A stepper motor stands out behind a dispenser's beam, where hands can touch its hot case. Design the guard for it; 240 are needed a year. Take the motor's axis on its mounting plate as the datum. The motor is 57 mm square and 56 mm long, and its plug points down to 38.5 mm below the axis. The plate has M3 threads 46.5 mm to the left and right of the axis, and the guard has room up to 54 mm on either side and 33 mm above and below. Heat must escape, and the plug must stay reachable with the guard on.

The guard has to keep hands off the motor while air and the plug pass vertically. A strip bent into a hat shape covers the back and sides, and two slotted flaps close it above and below.

It is 1 mm DC01 sheet, laser-cut and bent six times, then tumbled and powder-coated. The flaps are 60 mm deep and only 65 mm apart, so the second one needs a gooseneck punch. The strip is 58 mm high, just over the motor's 57 mm. Inside it measures 78 mm across and 61 mm deep, which leaves 10.5 mm of air at each side and 5 mm behind the motor. The plug stands 6 mm out of the lower flap, so it can be pulled without removing the hood.

Two feet reach out to 52 mm from the axis. Each has one 3.8 mm hole for an M3 screw, with 0.8 mm of play for bending error. Only the lower flap has a cut-out for the plug, so the hood fits only one way up.

The strip alone would leave the motor's top and underside bare: they lie only 0.5 mm inside its open edges, where a hand still touches the hot case. Two flaps of the same sheet, bent from the back, therefore close these openings. Their outer faces lie 32.5 mm above and below the axis, which leaves 3 mm of air between flap and motor, and 0.5 mm of the room for paint and bending error.

Heat escapes through slots 4 mm wide, too narrow for a fingertip. The gaps round the flaps are narrower still: they end 2 mm short of the plate and 3.2 mm from the edges of the sides. Nine slots in each flap open 14.8 cm2 and the gaps beside it 3.8 cm2, together more than the 15.7 cm2 of air round the motor.

The lower flap has a cut-out of 20 x 10 mm for the plug, centred 46 mm behind the plate. The flap can't slide past the plug, so the plug is pulled before the hood goes on or comes off.

The model, in build123d:

```python
"""Motor hood."""

from build123d import *

def grid(us, vs):
    return [(u, v) for u in us for v in vs]


def both(offset, middle=0):
    return (middle - offset, middle + offset)


HOOD_HALF, HOOD_D, HOOD_T, HOOD_SCREWS = 39, 61, 1, grid(both(46.5), [0])
FLAP_OUT, FLAP_HALF, FLAP_FRONT = 32.5, 37, 2  # outer face from the motor's axis, half width, gap to the plate
WAY = {"+X": (1, 0, 0), "-X": (-1, 0, 0), "+Y": (0, 1, 0), "-Y": (0, -1, 0), "+Z": (0, 0, 1), "-Z": (0, 0, -1)}
CENTRE, CUT = [(0, 0)], Mode.SUBTRACT


def point(axis, level, uv):
    k = "XYZ".index(axis[-1])
    return Vector(*uv[:k], level, *uv[k:2])


def on(face, level, pattern=CENTRE):
    """Places on a face, with their z pointing out of it."""
    return [Plane(point(face, level, uv), z_dir=WAY[face]).location for uv in pattern]


def folded(path, t):
    """Section of a sheet that lies left of a square-cornered path, bent at an inner radius of t."""
    ways = [(Vector(b) - Vector(a)).normalized() for a, b in zip(path, path[1:])]
    near, far = [], []
    for p, a, b in zip(path, ways[:1] + ways, ways + ways[-1:]):
        turn = round(a.cross(b).Z)
        mitre = a + b if turn else a
        near.append((*p, (0, 2 * t, t)[turn]))
        far.append((p[0] - mitre.Y * t, p[1] + mitre.X * t, (0, t, 2 * t)[turn]))
    return near + far[::-1]


def prism(axis, span, corners, mode=Mode.ADD):
    """Sketches the corners (u, v, and a fillet radius if any) and extrudes them along the axis."""
    sketch = Face(Wire.make_polygon([point(axis, min(span), c) for c in corners]))
    for c in corners:
        if len(c) > 2 and c[2]:
            sketch = sketch.fillet_2d(c[2], [sketch.vertices().sort_by_distance(point(axis, min(span), c))[0]])
    extrude(sketch, abs(span[1] - span[0]), dir=WAY["+" + axis], mode=mode)


def slots(axis, span, width, length, pattern, along):
    planes = [Plane(point(axis, min(span), uv), WAY["+" + along], WAY["+" + axis]) for uv in pattern]
    with BuildSketch(*planes, mode=Mode.PRIVATE) as sketch:
        SlotOverall(length, width)
    extrude(sketch.sketch, abs(span[1] - span[0]), dir=WAY["+" + axis], mode=CUT)


def holes(d, depth, places):
    with Locations(*places):
        Cylinder(d / 2, depth, align=(Align.CENTER, Align.CENTER, Align.MAX), mode=CUT)


with BuildPart() as hood:
    prism("Z", both(29), folded([(-52, 0), (-HOOD_HALF, 0), (-HOOD_HALF, HOOD_D), (HOOD_HALF, HOOD_D), (HOOD_HALF, 0), (52, 0)], HOOD_T))
    back = HOOD_D + HOOD_T  # the flaps are bent from the back and close the hood above and below
    prism("X", both(FLAP_HALF), folded([(FLAP_FRONT, -FLAP_OUT), (back, -FLAP_OUT), (back, FLAP_OUT), (FLAP_FRONT, FLAP_OUT)], HOOD_T))
    slots("Z", both(FLAP_OUT), 4, 48, grid((*both(16), *both(24), *both(32)), [30]), "Y")  # let heat out, but no fingertip in
    slots("Z", both(FLAP_OUT), 4, 30, grid((-8, 0, 8), [21]), "Y")  # shorter, to clear the plug's cut-out
    prism("Z", (-FLAP_OUT, HOOD_T - FLAP_OUT), [(-10, 41), (10, 41), (10, 51), (-10, 51)], CUT)  # for the plug, in the lower flap only
    holes(3.8, HOOD_T, on("-Y", 0, HOOD_SCREWS))

result = hood.part
```
